- This part joins a painting robot's elbow to its wrist and holds three drive shafts.
- Datum: x = roll axis, from the elbow axis forward; z up.
- Elbow housing: face x = 226; socket to x = 266, y up to 152, z = -123 to 114; eight M8 at y = -116.5 and 140, z = -106, -20, 66, 100.
- Wrist housing: face x = 1193, 236 across, nine M6 on 216.
- Shafts: 85.5 from the roll axis, one straight below and one 25° to each side; 17 x 30 x 7 bearings near both ends.
- Behind them, gear pairs 45 and 48 across need 30 of depth from x = 226.
- Two pump gearheads, 40 across, pass the root at y = 108, z = 30 and -70.
- A 50 mm hose pipe lies on the roll axis from x = 535 to 1174, where its collar needs a 56 mm seat.
- Motor plate: against x = 226, five M6 and two 6 mm dowels.
- A 60 x 75 x 7 bearing sits on the roll axis in the front face. A 40 mm rail at z = 56 is held at both ends.
- Elbow torque peaks at 2450 N m.
- 400 needed yearly.

Bending from the elbow and room for the hose pipe set the shape. The beam runs below the pipe: its top lies at z = -48, 23 mm under the pipe's wall. It is 116 wide and 67 high with 7 mm walls, which gives a section modulus of about 39 cm³. The full 2450 N m would stress it to 63 MPa, against about 165 MPa yield for A356 heat-treated to T6.

A hollow haunch, 130 mm long, leads these walls out round the gear pockets to the broad root. The pockets are 30 to 31 mm deep, with solid metal behind them for bearings and seals.

It is sand-cast on its side. The long core rests on three prints in the far wall, whose holes are reamed to 25 mm and plugged. Both ends are then milled, and the bearing seats bored. The front seats let the outer rings slide, so that shafts and beam can expand differently.

CAD program (CadQuery, mm):

```python
"""Forearm."""

import math
import cadquery as cq

FOREARM = 1400
PITCH = {3: 0.5, 4: 0.7, 5: 0.8, 6: 1, 8: 1.25, 10: 1.5, 12: 1.75, 16: 2, 20: 2.5}  # ISO 261
CLEAR = {3: 3.4, 4: 4.5, 5: 5.5, 6: 6.6, 8: 9, 10: 11, 12: 13.5, 16: 17.5, 20: 22}  # ISO 273
CORD = 1.5


class FACE_SEAL:
    depth = 1.15


PLAY = 0.04
TIGHT = 0.02
DRAFT = 1.5
DRILL_POINT = 140


class WRIST_MOTOR:
    end = 5


class PUMP_MOTOR:
    pilot = 40


END_WASHER = {5: (18, 2), 8: (31, 6.5), 10: (39, 8.5)}  # diameter and thickness for each end screw


class ELBOW:
    """the elbow housing"""
    far = -125
    front = 226
    screws = ((140, -116.5), (-106, -20, 66, 100))
    dowel_z = -62


class HOOD:
    """cheek, roof and chin close over the forearm's root"""
    socket = (152, -123, 114)  # near side, floor, ceiling
    corner = 11
    gap = 1


class BEAM:
    root = 262
    width = 116
    top = -48
    under = -115
    corners = (12, 25, 25)
    wall = 7
    pocket = 30
    floor = 20
    plugs = (500, 720, 940)
    holes = (600, 820, 1040)
    hole_z = -88


class HAUNCH:
    """leads the beam's walls round the gear pockets"""
    length = 130
    near = 75
    far = -100
    top = 6
    under = -118
    corners = (20, 25, 70)


class RAIL:
    z = 56


class CONDUIT:
    seat = 56
    flange = (60, 2)
    pad = (76, 8)
    bracket = (545, 645)
    screw_z = -70


class PUMPS:
    y = 108
    z = (30, -70)
    tie = 25.5


class CONE:
    nose = 62
    back = 207
    flange = 12
    small = 91
    large = 120
    screws = (8, 216, 6)
    dowels = 112
    extra_screws = 56


class SPUR:
    module = 1.5
    ring = 96
    pinion = 18
    shaft_gear = 28
    motor_gear = 30
    spread = 25
    motor_ways = (124, 171, 206)


THIN60 = (60, 75, 7)
SHAFT_BEARING = (17, 30, 7)
SHAFT_SEAL = (20, 28, 6)
PINION_SEAL = (22, 30, 4)


class SHAFT:
    end_float = 1.5


def sin(degrees):
    return math.sin(math.radians(degrees))


def cos(degrees):
    return math.cos(math.radians(degrees))


def tan(degrees):
    return math.tan(math.radians(degrees))


def polar(radius, degrees):
    return radius * cos(degrees), radius * sin(degrees)


UP, DOWN, AHEAD, BEHIND, NEAR, FAR = (0, 0, 1), (0, 0, -1), (1, 0, 0), (-1, 0, 0), (0, 1, 0), (0, -1, 0)
J4_IN_FORE = cq.Plane((FOREARM, 0, 0), xDir=DOWN, normal=BEHIND)  # x points down, z back toward the elbow


def drilled(d, depth, lead=0, pitch=0):
    """The (r, z) profile of a hole that ends in a drill point."""
    r = d / 2
    core = r - pitch / 2
    mouth = [(r + lead, 0), (r, -lead)] if lead else [(r, 0)]
    tap_hole = [(core, -depth), (core, -depth - 2 * pitch)] if pitch else []
    return [(0, 0), *mouth, (r, -depth), *tap_hole, (0, -depth - 2 * pitch - core / tan(DRILL_POINT / 2))]


def bored(d, depth, lead=0):
    """The (r, z) profile of a hole with a flat floor."""
    r = d / 2
    mouth = [(r + lead, 0), (r, -lead)] if lead else [(r, 0)]
    return [(0, 0), *mouth, (r, -depth), (0, -depth)]


def thread(mouths, out, m, depth):
    return mouths, out, drilled(m, depth, pitch=PITCH[m])


def hole(mouths, out, d, depth):
    return mouths, out, drilled(d, depth)


def reamed(mouths, out, d, depth):
    return mouths, out, drilled(d, depth + 1)


def sunk(mouths, out, m, depth):
    """A hole for an ISO 10642 countersunk screw."""
    return mouths, out, drilled(CLEAR[m], depth, lead=(2.24 * m - CLEAR[m]) / 2)


def recess(mouths, out, d, depth):
    return mouths, out, bored(d, depth)


def seat(mouths, out, d, depth, lead=0.5):
    """An H7 bore with a lead-in."""
    return mouths, out, bored(d, depth, lead)


def bearing_seat(mouths, out, bearing):
    """An N7 bore that grips a bearing's outer ring."""
    return seat(mouths, out, bearing[1] - TIGHT, bearing[2])


def sliding_seat(mouths, out, bearing, end_float=0):
    """An H7 bore, into which a bearing's outer ring is pushed by hand."""
    return seat(mouths, out, bearing[1] + PLAY / 2, bearing[2] + end_float)


def moved(at, cuts):
    return {name: ([at.toWorldCoords(p) for p in mouths], at.toWorldCoords(out) - at.origin, profile)
            for name, (mouths, out, profile) in cuts.items()}


def outline(*corners):
    """A polygon in which a third number rounds that corner."""
    points = [c[:2] for c in corners]
    sketch = cq.Sketch().polygon([*points, points[0]])
    for x, y, radius in (c for c in corners if len(c) == 3):
        sketch = sketch.vertices(cq.selectors.NearestToPointSelector((x, y, 0))).fillet(radius).reset()
    return sketch


def machine(body, cuts):
    """Takes the holes and seats out of a body."""
    for mouths, out, profile in cuts.values():
        tool = cq.Workplane("XZ").polyline(profile).close().revolve(360, (0, 0, 0), (0, 1, 0)).val()
        tools = [tool.moved(cq.Plane(p, normal=out).location) for p in mouths]
        body = body.cut(cq.Workplane().newObject(tools))
    return body


def across(x):
    return cq.Workplane("YZ", origin=(x, 0, 0))


def tip_radius(module, teeth):
    return module * (teeth / 2 + 1)


def socket_outline(inset, far, far_corner):
    """The hood's socket, which is open to the far side"""
    near, low, high = (size - math.copysign(1, size) * inset for size in HOOD.socket)
    return outline((far, low, far_corner), (near, low, HOOD.corner - inset), (near, high, HOOD.corner - inset), (far, high, far_corner))


FOREARM_SCREWS = [(y, z) for y in ELBOW.screws[0] for z in ELBOW.screws[1]]
FOREARM_DOWELS = [(y, ELBOW.dowel_z) for y in ELBOW.screws[0]]
SHAFT_RADIUS = SPUR.module * (SPUR.ring + SPUR.pinion) / 2
SHAFT_ANGLES = (SPUR.spread, 0, -SPUR.spread)  # of axes 4, 5 and 6
SHAFTS = [polar(SHAFT_RADIUS, a) for a in SHAFT_ANGLES]
TRANSFER = SPUR.module * (SPUR.shaft_gear + SPUR.motor_gear) / 2
WRIST_MOTORS = [(x + polar(TRANSFER, a)[0], y + polar(TRANSFER, a)[1]) for (x, y), a in zip(SHAFTS, SPUR.motor_ways)]
PUMP_AXES = [(-z, -PUMPS.y) for z in PUMPS.z]
REAR_FACE = FOREARM - ELBOW.front  # measured back from x = 1400, like the next three; SHAFTS, WRIST_MOTORS and PUMP_AXES lie in that frame too
POCKET_FLOOR = REAR_FACE - BEAM.pocket
FLANGE_BACK = CONE.back + CONE.flange
FRONT_SEAT_FLOOR = CONE.back + SHAFT_BEARING[2] + SHAFT.end_float + PINION_SEAL[2]
BEAM_END = FOREARM - FLANGE_BACK
MOTOR_PLATE_SCREWS = [(100, 85), (102, -70), (-22, 90), (-22, 10), (-22, -60)]
MOTOR_PLATE_DOWELS = [(-22, 50), (102, -100)]
WRIST_SCREWS = [polar(CONE.screws[1] / 2, 360 * k / CONE.screws[0]) for k in range(1, CONE.screws[0])] + [polar(CONE.screws[1] / 2, s * CONE.extra_screws) for s in (-1, 1)]
WRIST_DOWELS = [polar(CONE.screws[1] / 2, s * CONE.dowels) for s in (-1, 1)]
COLLAR_FACE = CONE.back + THIN60[2] + 1
COLLAR_SEAT, PAD_BACK = COLLAR_FACE + CONDUIT.flange[1], FLANGE_BACK + CONDUIT.pad[1]
PUMP_TIES = [(PUMPS.y, z + s * PUMPS.tie) for z in PUMPS.z for s in (-1, 1)]
CONDUIT_SCREWS = [(x, CONDUIT.screw_z) for x in (CONDUIT.bracket[0] + 28, CONDUIT.bracket[1] - 10)]
STAY_SCREWS = [(464, -80), (486, -80)]
FOREARM_CUTS = {
    **moved(J4_IN_FORE, {
        "shaft gear pockets": recess([(*p, REAR_FACE) for p in SHAFTS], UP, 2 * tip_radius(SPUR.module, SPUR.shaft_gear) + 3, BEAM.pocket),
        "motor gear pockets": recess([(*p, REAR_FACE) for p in WRIST_MOTORS], UP, 2 * tip_radius(SPUR.module, SPUR.motor_gear) + 3, BEAM.pocket + 1),
        "end screw pockets": recess([(*p, POCKET_FLOOR - 1) for p in WRIST_MOTORS], UP, END_WASHER[5][0] + 3, END_WASHER[5][1] + WRIST_MOTOR.end),
        "rear bearing seats": bearing_seat([(*p, POCKET_FLOOR) for p in SHAFTS], UP, SHAFT_BEARING),
        "seal seats": seat([(*p, POCKET_FLOOR - SHAFT_BEARING[2]) for p in SHAFTS], UP, SHAFT_SEAL[1], SHAFT_SEAL[2] + 1, 0),
        "rear shaft ways": hole([(*p, POCKET_FLOOR - SHAFT_BEARING[2] - SHAFT_SEAL[2] - 1) for p in SHAFTS], UP, 24, 9),
        "gearhead seals": seat([(*p, REAR_FACE) for p in PUMP_AXES], UP, PUMP_MOTOR.pilot + 2 * FACE_SEAL.depth, CORD + 0.5, 0.3),
        "gearhead seats": seat([(*p, REAR_FACE - CORD - 0.5) for p in PUMP_AXES], UP, PUMP_MOTOR.pilot, BEAM.root - ELBOW.front + 2, 0),
        "motor plate threads": thread([(*p, REAR_FACE) for p in MOTOR_PLATE_SCREWS], UP, 6, 13),
        "motor plate dowel holes": reamed([(*p, REAR_FACE) for p in MOTOR_PLATE_DOWELS], UP, 6, 11),
        "front bearing seats": sliding_seat([(*p, CONE.back) for p in SHAFTS], DOWN, SHAFT_BEARING, SHAFT.end_float + PINION_SEAL[2]),
        "front shaft ways": hole([(*p, FRONT_SEAT_FLOOR) for p in SHAFTS], DOWN, 24, 9),
        "ring bearing seat": sliding_seat([(0, 0, CONE.back)], DOWN, THIN60, 0.5),
        "collar recess": recess([(0, 0, COLLAR_FACE - 0.5)], DOWN, CONDUIT.flange[0] + 6, CONDUIT.flange[1] + 0.5),
        "collar seat": seat([(0, 0, COLLAR_SEAT)], DOWN, CONDUIT.seat, PAD_BACK - COLLAR_SEAT + 1, 0),
        "wrist screw holes": hole([(*p, CONE.back) for p in WRIST_SCREWS], DOWN, CLEAR[6], CONE.flange + 1),
        "wrist dowel holes": reamed([(*p, CONE.back) for p in WRIST_DOWELS], DOWN, 6, CONE.flange + 1),
    }),
    "housing screw holes": hole([(ELBOW.front, *p) for p in FOREARM_SCREWS], BEHIND, CLEAR[8], BEAM.root - ELBOW.front + 1),
    "housing dowel holes": reamed([(ELBOW.front, *p) for p in FOREARM_DOWELS], BEHIND, 6, 11),
    "pump threads": thread([(ELBOW.front, *p) for p in PUMP_TIES], BEHIND, 5, BEAM.root - ELBOW.front + 2),
    "rear rail hole": hole([(BEAM.root - 12, 0, RAIL.z)], BEHIND, CLEAR[8], 13),
    "front rail hole": sunk([(FOREARM - CONE.back, 0, RAIL.z)], AHEAD, 6, CONE.flange + 1),
    **{name: thread([(x, BEAM.width / 2, z) for x, z in points], NEAR, 6, 10) for name, points in
       (("accessory threads", [(x, BEAM.hole_z) for x in BEAM.holes]), ("conduit bracket threads", CONDUIT_SCREWS), ("stay threads", STAY_SCREWS))},
    "core plug seats": reamed([(x, -BEAM.width / 2, -76) for x in BEAM.plugs], FAR, 25, BEAM.wall + 1),
}


def cone_radius(z):
    return CONE.small + (CONE.large - CONE.small) * (z - CONE.nose) / (FLANGE_BACK - CONE.nose)


def crowned(near, far, top, under, corners, inset):
    """A section of the beam, drafted to both sides from the parting."""
    near, far, top, under = near - inset, far + inset, top - inset, under + inset
    small, large, far_corner = (max(r - inset, 4) for r in corners)
    return outline((near, top - near * tan(DRAFT), small), (0, top), (far, top + far * tan(DRAFT), small),
                   (far, under - far * tan(DRAFT), far_corner), (0, under), (near, under + near * tan(DRAFT), large))


def beam_section(inset=0):
    return crowned(BEAM.width / 2, -BEAM.width / 2, BEAM.top, BEAM.under, BEAM.corners, inset)


def haunch(inset=0):
    h = HAUNCH
    root = crowned(h.near, h.far, h.top, h.under, h.corners, 1.3 * inset)
    return across(BEAM.root).placeSketch(root, beam_section(inset).moved(cq.Location((0, 0, h.length)))).loft(ruled=True)


def forearm_outside():
    start = BEAM.root + HAUNCH.length
    root = across(BEAM.root).placeSketch(socket_outline(HOOD.gap, ELBOW.far, 3)).extrude(ELBOW.front - BEAM.root)
    beam = across(start).placeSketch(beam_section()).extrude(BEAM_END - start + 5)
    beam_front = outline((66, -43, 12), (0, -42), (-66, -43, 12), (-62, -114, 36), (0, -117), (62, -114, 36))
    flare = across(BEAM_END - 60).placeSketch(beam_section(2), beam_front.moved(cq.Location((0, 0, 61)))).loft(ruled=True)
    front = FOREARM - CONE.back
    flange_section = outline((front, 0), (front, cone_radius(CONE.back)), (BEAM_END, CONE.large), (BEAM_END, 0)).vertices(">Y").chamfer(1.5).reset()
    flange = cq.Workplane("XZ").placeSketch(flange_section).revolve(360, (0, 0, 0), (1, 0, 0))
    pad = CONDUIT.pad[0] / 2
    conduit_pad = (
        across(BEAM_END)
        .placeSketch(outline((pad, BEAM.top), (pad, pad, pad - 1), (-pad, pad, pad - 1), (-pad, BEAM.top)))
        .extrude(-CONDUIT.pad[1])
    )
    rear_pocket = (
        across(BEAM.root - 12)
        .placeSketch(outline((-100, 34, 12), (76, 34, 12), (76, 102, 12), (-100, 102, 12)))
        .extrude(-40, taper=-3)
    )
    return root.union(haunch()).union(beam).union(flare).union(flange).union(conduit_pad).cut(rear_pocket)


def forearm_room():
    start = BEAM.root + HAUNCH.length
    floor = across(BEAM.root).rect(400, 400).extrude(ELBOW.front + BEAM.pocket + BEAM.floor - BEAM.root)
    beam_room = across(start).placeSketch(beam_section(BEAM.wall)).extrude(BEAM_END - BEAM.wall - start)
    return haunch(BEAM.wall).cut(floor).union(beam_room)


forearm = forearm_outside().cut(forearm_room())

result = machine(forearm, FOREARM_CUTS)
```
